This is the shell of a robot's wrist joint. It holds the gear and motor and carries the neighbouring link on its side. Datum: joint axis z, with z = 0 at the output face.

- Gear Ø80 enters from below. The output flange, Ø85, turns under it up to z = 5.3. Its narrower collar goes on inside the bore to z = 11.5 and carries a rubber wiper, whose lip runs on the bore at z = 7. The drive's shoulder seats at z = 38, with nine M3 screws from below on 37 mm radius, every 30° from −120° to 120°. Motor and board, Ø62, go on upward. The board lies at z = 87 to 88.6 and has a round-ended notch, 18 mm wide, at 42° to each side of the port for the upper cap-screw bosses; the notch's inner end is centred on 37 mm radius.
- Side port: axis at z = 61.7, face at x = 49, Ø85. The link brings a Ø36 spigot, eight M3 threads on 28.5 mm radius at ±22.5°, ±67.5°, ±90° and ±112.5° from +z, and a 3 mm dowel at 34 mm toward +z.
- Cap on a 45° plane through (0, 0, 72.2), rising toward the port. M2.5 screws at (21.3, ±19.5, 93.5) and (−27.5, ±24.5, 44.7).
- Peak torque 65 Nm. Oil mist, daily wiping. 1,200 a year.

A barrel and a port meet at a right angle, and the 45° cut opens both to a screwdriver. The room inside is wider than the cap-screw bosses at its mouth, so a steel core would not draw. At 1,200 a year I use gravity die casting in A356 with a sand core.

The general wall is 4 mm. A ledge 6.5 mm thick at z = 38 takes the gear screws. Nine M3 at 3 kN hold 9 × 3,000 × 0.15 × 0.037 = 150 Nm by friction, against 65. Below the ledge only 2.5 mm of wall is left round the Ø80 bore, but there it only centres and covers the gear and gives the wiper its running face. That bore is turned to Ra 0.8 and kept free of paint.

The two upper cap-screw bosses do not yet clear the board. They come to 28.1 mm from the joint axis, and each overlaps the edge of its notch by 0.15 mm. The board's notches must be made 20 mm wide about the same centres, which leaves 0.85 mm for the casting's scatter.

The port wall is cast 7.6 mm thick and spot-faced to 6 under the screw heads, so they seat square. Both ends and the oblique face are milled. A small notch near the lower rim marks the joint's zero. Paint keeps the degreaser off the casting.

The model, in FreeCAD:

```python
"""Small housing."""

import FreeCAD as App
import Part
from FreeCAD import Vector
from math import cos, radians, sin

PITCH = {2: 0.4, 2.5: 0.45, 3: 0.5, 4: 0.7, 5: 0.8, 6: 1, 8: 1.25}
CLEAR = {2: 2.4, 2.5: 2.9, 3: 3.4, 4: 4.5, 5: 5.5, 6: 6.6, 8: 9, 10: 11}
CBORE = {3: 6, 4: 8, 5: 10, 6: 11}
LEAD = 0.4  # lead-in chamfer
CORE_FILLET, SPOT_FACE = 2, 1.6  # inside the castings
radius, port, height, end, blend = 42.5, 49, 61.7, 5.7, 5
cap_screw, cap_screws = 2.5, ((37.5, 19.5), (-31.5, 24.5))  # the rear pair stands 5 further out, past the motor
wall, boss, boss_depth, ledge = 4, 3.5, 9, 6.5
port_wall, pilot, port_screw, port_circle, dowel, dowel_at = 6, 36, 3, 28.5, 3, 34
flange = 7.5
gear, gear_length, gear_screw, gear_circle = 80, 26.5, 3, 37
sleeve, sleeve_flange = 62, 4
gear_top = flange + gear_length
seat = gear_top + sleeve_flange
GEAR_SCREWS = 12
UNIT_SCREWS = 3
PORT_ANGLES = (22.5, 67.5, 90, 112.5, -112.5, -90, -67.5, -22.5)
ZERO_MARK = (2, 6, 0.5)  # width, length and depth of the notch that a joint is zeroed by
RIM_OFFSET = 0.175
CAP_THREAD = 5.5
X, Y, Z = Vector(1, 0, 0), Vector(0, 1, 0), Vector(0, 0, 1)


def polar(radius, angle, z=0):
    return Vector(radius * cos(radians(angle)), radius * sin(radians(angle)), z)


def shift(x, y, z):
    return App.Placement(Vector(x, y, z), App.Rotation())


def port_ring(z=0):
    return [polar(port_circle, angle, z) for angle in PORT_ANGLES]


def gear_ring(z=0):
    return [polar(gear_circle, -120 + 360 * k / GEAR_SCREWS, z) for k in range(GEAR_SCREWS)]


def ledge_ring(z=0):
    """The gear screws that go on into the housing."""
    return gear_ring(z)[:-UNIT_SCREWS]


def port_of():
    """The side port's face, z pointing out of it."""
    return App.Placement(Vector(port, 0, height), App.Rotation(Y, 90) * App.Rotation(Z, 180))


def rim_of(height=0):
    """The oblique face that the cap sits on."""
    return App.Placement(Vector(0, 0, height), App.Rotation(Y, -45)) * shift(0, 0, RIM_OFFSET * radius)


def cap_places():
    return [(u, side * v) for u, v in cap_screws for side in (1, -1)]


def above(plane):
    """All the space on the z side of a plane."""
    return Part.makeBox(400, 400, 400, Vector(-200, -200, 0)).transformed(plane.toMatrix())


def turned(points):
    corners = [Vector(r, 0, z) for r, z in points]
    return Part.Face(Part.makePolygon(corners + corners[:1])).revolve(Vector(0, 0, 0), Z, 360)


def slot(x, low, high, r):
    """A slot along y; low and high are the centres of its ends."""
    return Part.Face(Part.Wire([
        Part.LineSegment(Vector(x + r, low, 0), Vector(x + r, high, 0)).toShape(),
        Part.Arc(Vector(x + r, high, 0), Vector(x, high + r, 0), Vector(x - r, high, 0)).toShape(),
        Part.LineSegment(Vector(x - r, high, 0), Vector(x - r, low, 0)).toShape(),
        Part.Arc(Vector(x - r, low, 0), Vector(x, low - r, 0), Vector(x + r, low, 0)).toShape(),
    ]))


def tapped(d, depth):
    """A blind thread down from z = 0; its core hole goes three pitches further."""
    core, bottom = d - PITCH[d], depth + 3 * PITCH[d]
    return turned([(0, 0), (0, -bottom - 0.18 * core), (core / 2, -bottom), (core / 2, -depth), (d / 2, -depth), (d / 2, 0)])


def knee(radius, down, out, blend):
    """Barrel and port, mitred and blended; their axes meet at the origin."""
    centres = [Vector(blend * (1 - cos(radians(a))), 0, blend * (sin(radians(a)) - 1)) for a in (0, 22.5, 45, 67.5, 90)]
    mitres = [Part.Wire([Part.Ellipse(c + Vector(-radius, 0, radius), c + Vector(0, -radius, 0), c).toShape()]) for c in centres]
    bend = Part.makeLoft(mitres, True, False, False, 8)
    tilt = App.Rotation(Y, 45)
    # the seams of both cylinders lie in the crook of the knee
    barrel = Part.makeCylinder(radius, 3 * down, Vector(0, 0, -down))
    barrel = barrel.cut(above(App.Placement(centres[0], tilt)))
    branch = Part.makeCylinder(radius, 3 * out)
    branch = branch.transformed(App.Placement(Vector(-2 * out, 0, 0), App.Rotation(Y, 90)).toMatrix())
    branch = branch.common(above(App.Placement(centres[-1], tilt)))
    return bend.fuse([barrel], 1e-5).fuse([branch], 1e-5)


def knee_room(down):
    """The cored room of a housing, less the bosses for the cap's screws"""
    face = port - port_wall - SPOT_FACE
    core = knee(radius - wall, height + 20, port + 20, blend)
    core = core.common(Part.makeBox(100 + face, 200, 100 + down, Vector(-100, -100, -down))).Solids[0]
    rims = [e for e in core.Edges
            if abs(e.CenterOfMass.x - face) < 0.01 or abs(e.CenterOfMass.z + down) < 0.01]
    core = core.makeFillet(CORE_FILLET, rims)
    base = rim_of() * shift(0, 0, -boss_depth)
    bosses = []
    for u, v in cap_places():
        low, high = sorted((v, 2 * v))
        bosses.append(slot(u, low, high, boss).extrude(Vector(0, 0, boss_depth + 6)).transformed(base.toMatrix()))
    return core.cut(bosses)


def port_holes():
    """Pilot bore, spot-faced screw holes and dowel hole of a cast port whose face is z = 0"""
    bore = turned([(0, 0), (0, -port_wall - 2), (pilot / 2, -port_wall - 2), (pilot / 2, -LEAD), (pilot / 2 + LEAD, 0)])
    tools = []
    for place in port_ring(-port_wall):
        tools.append(Part.makeCylinder(CLEAR[port_screw] / 2, port_wall, place))
        tools.append(Part.makeCylinder(CBORE[port_screw] / 2, 2, place - Vector(0, 0, 2)))
    tools.append(Part.makeCylinder((dowel + 0.05) / 2, port_wall + 2, Vector(dowel_at, 0, -port_wall - 2)))
    return bore.multiFuse(tools)


centre = Vector(0, 0, height)
room = knee_room(height - seat - ledge).translated(centre)
bore = turned([(0, end), (gear / 2 + LEAD, end), (gear / 2, end + LEAD), (gear / 2, seat),
               (sleeve / 2 + 0.5, seat), (sleeve / 2 + 0.5, seat + 2 * ledge), (0, seat + 2 * ledge)])
holes, thread, gear_thread = port_holes(), tapped(cap_screw, CAP_THREAD), tapped(gear_screw, ledge + CORE_FILLET)

part = knee(radius, height - end, port, blend).translated(centre)
rim = rim_of(height)
part = part.cut(above(rim))
part = part.cut(room)
part = part.cut(bore)
flip = App.Rotation(X, 180)
part = part.cut([gear_thread.transformed(App.Placement(place, flip).toMatrix()) for place in ledge_ring(seat)])
part = part.cut(holes.transformed(port_of().toMatrix()))
part = part.cut([thread.transformed((rim * shift(u, v, 0)).toMatrix()) for u, v in cap_places()])

width, length, depth = ZERO_MARK
reach = (length - width) / 2
mark = slot(0, end + 1 - reach, end + 1 + reach, width / 2).extrude(Vector(0, 0, -1))
mark_at = App.Placement(Vector(depth - radius, 0, 0), App.Rotation(Vector(1, 1, 1), 120))  # x along y, y along z
part = part.cut(mark.transformed(mark_at.toMatrix()))

result = part.removeSplitter()
Part.show(result)
```
